- Faces both jaws of a hand clamp that locks seven steel ropes at once. One piece goes on each jaw.
- Datum: the middle rope of a group of five, measured across the ropes. The five lie at -9, -4.5, 0, 4.5 and 9 mm. Two more lie at -30.2 and -34.7 mm.
- Six ropes are 2 mm thick; the one at -34.7 mm is 1.5 mm.
- The jaws are 24 mm long along the ropes, and flat from -36.5 to 10.2 mm.
- An M8 stud passes through both jaws at -18 mm. Round it, between the linings, lies a rubber ring of 8 mm bore and 3 mm cord, which bears on both and pushes the jaws apart.
- With the clamp open, the bare jaws are 5.8 mm apart and the ropes must run free between the linings.
- The rope at -30.2 mm may pull with up to 490 N, the others with up to 330 N.
- Dry, on the operator's side of the wall. 80 a year.

Bare metal jaws would grip the 2 mm ropes and leave the 1.5 mm one loose. The lining has to make up that half millimetre, so it is rubber, but a hard grade of 90 Shore A. With friction of 0.5 on two faces, the hardest-pulling rope needs 490 N of clamping, or 20 N per millimetre of jaw, and a soft rubber would be cut.

At 1.5 mm thick on each jaw, the two linings share the difference with 0.25 mm each. They leave 2.8 mm when open, 0.4 mm on each side of a 2 mm rope.

The strip covers the whole flat of the jaw, 46.7 x 24 mm, because the outer ropes run close to both edges. Its corners have a 1 mm radius, and a 9 mm hole clears the stud. The hole must not be much larger, for the rubber ring touches the lining on a circle of 11 mm. Shut on the 1.5 mm rope, the linings squeeze that ring to half its thickness or less, which costs some of the clamping force. It is a flat shape, so it is laser-cut from sheet without a tool, and glued on.

CAD program (build123d, mm):

```python
"""Clamp lining. Hard rubber, 90 Shore A. It shares the lever's force among lines of unequal thickness."""

import math
from build123d import *

CLEAR = {3: 3.4, 4: 4.5, 5: 5.5, 6: 6.6, 8: 9, 10: 11}  # ISO 273 medium
CLAMP_L = 24
LINING_X = (-36.5, 10.2)
LINING_T = 1.5
CLAMP_LEVER_X = -18


def sin(a):
    return math.sin(math.radians(a))


def cos(a):
    return math.cos(math.radians(a))


def polar(r, a, *rest):
    return (r * cos(a), r * sin(a), *rest)


def around(*circles):
    """The face inside a string laid anticlockwise round circles (x, y, r); r is 0 at a sharp corner and negative at a hollow one."""
    runs = []
    for (x0, y0, r0), (x1, y1, r1) in zip(circles, circles[1:] + circles[:1]):
        out = math.degrees(math.atan2(y1 - y0, x1 - x0) - math.acos((r0 - r1) / math.hypot(x1 - x0, y1 - y0)))
        runs.append((Vector(x0, y0) + polar(r0, out), Vector(x1, y1) + polar(r1, out)))
    edges = []
    for (start, end), (following, _) in zip(runs, runs[1:] + runs[:1]):
        edges.append(Edge.make_line(start, end))
        if (following - end).length > 1e-6:
            edges.append(Edge.make_tangent_arc(end, end - start, following))
    return Face(Wire(edges))


def disc(d):
    return Face(Wire.make_circle(d / 2))


def oblong(x0, x1, y0, y1, r=0):
    return around((x0 + r, y0 + r, r), (x1 - r, y0 + r, r), (x1 - r, y1 - r, r), (x0 + r, y1 - r, r))


def slab(face, start, end, plane=Plane.XY, mode=Mode.ADD):
    """Extrudes a face drawn on a plane between two heights above it."""
    extrude(plane.offset(start) * face, end - start, dir=plane.z_dir, mode=mode)


def pocket(face, start, end, plane=Plane.XY):
    slab(face, start, end, plane, Mode.SUBTRACT)


with BuildPart() as strip:
    slab(oblong(*LINING_X, -CLAMP_L / 2, CLAMP_L / 2, 1), 0, LINING_T)
    pocket(Pos(CLAMP_LEVER_X, 0) * disc(CLEAR[8]), 0, LINING_T)

result = strip.part
```
